For a blower running continuously at 5,500 rpm we need 50,000 shafts a year. All heights are from the blower's underside.

Two ball bearings with 4 mm bores sit at 2.6 to 6.6 mm and 11.5 to 15.5 mm. A light spring of about 5 N lifts the rotor to preload them, so the inner rings must be able to slide on the shaft. A DIN 6799 clip, size 3.2 and 0.6 mm thick, bears up against the lower inner ring and stops the rotor lifting out.

The rotor's steel boss is pressed on from 19.5 to 25.3 mm; its bore is 3.97 mm. A film seal closes the bottom at height 0. Under a knock the rotor drops 0.4 mm, and the shaft must not touch the film.

The same diameter has to slide in the bearings and press into the boss. I grind it to 3.995 mm over the full length: 0.005 mm free in the inner rings, 0.025 mm tight in the boss. One plain diameter also suits centreless grinding.

Sliding rings would wear a soft surface, so the material is 420 stainless, hardened before grinding.

The clip's groove is 3.2 mm in diameter and runs from 2.0 to 2.65 mm, so the clip's upper face meets the lower ring at 2.6 mm. The shaft ends at 0.8 mm. That leaves 1.2 mm of steel below the groove to hold the clip, and 0.4 mm over the film after a knock. At the top it ends level with the boss. Both ends have 0.3 mm chamfers to enter the bearings and the boss.

The part in CadQuery (millimetres):

```python
"""Shaft."""

import cadquery as cq

BEARING_BORE = 4
BEARING_Z = (2.6, 11.5)
SHAFT_D, SHAFT_Z, SHAFT_CHAMFER = BEARING_BORE - 0.005, 0.8, 0.3  # g5, so that the spring can slide the inner rings
CLIP_GROOVE = 3.2
CLIP_T = 0.6
CLIP_PLAY = 0.05
BOSS_TOP = 25.3


def ring(outside, bore, height):
    return cq.Workplane("XY").circle(outside / 2).circle(bore / 2).extrude(height)


shaft = (
    cq.Workplane("XY", origin=(0, 0, SHAFT_Z))
    .circle(SHAFT_D / 2)
    .extrude(BOSS_TOP - SHAFT_Z)
    .edges("%CIRCLE")
    .chamfer(SHAFT_CHAMFER)
    .cut(ring(2 * SHAFT_D, CLIP_GROOVE, CLIP_T + CLIP_PLAY).translate((0, 0, BEARING_Z[0] - CLIP_T)))
)

result = shaft
```
